Slugs from a punch press, up to 88.9 mm across or 6 mm thick, drop through the frame and have to be led into a drawer without scattering among cables and hoses. With heights from the underside of the steel plate that they fall through, the hole there is 110 mm wide, screw heads round it come within 86 mm of its axis, and the drawer's rim is 325 mm lower, 399 mm from side to side, and must slide out freely. Up to 250 slugs a minute strike the walls; 60 machines a year need one chute each.

Falling slugs need a smooth, straight way with nothing to catch on, and a piece of round tube gives that with two saw cuts. It is S235, which can be welded straight to the plate above.

The bore is 111 mm, just wider than the 110 mm hole over it, so there is no ledge on which a slug could stop. It also leaves 11 mm all round the largest slug.

The wall is 8 mm thick, as steel edges strike it all day and a chute welded into the frame is hard to replace. The outside is then 127 mm, which clears the screw heads by more than 20 mm.

At 280 mm long, it ends 45 mm above the drawer's rim. The drawer slides out under it, and the slugs leave near enough to land well inside its 399 mm width.

The model, in CadQuery:

```python
"""Slug chute. z = 0 is the underside of the plate above, and z points down."""

import cadquery as cq

bore = 111
outside = 127
length = 280

result = cq.Workplane("XY").circle(outside / 2).circle(bore / 2).extrude(length)
```
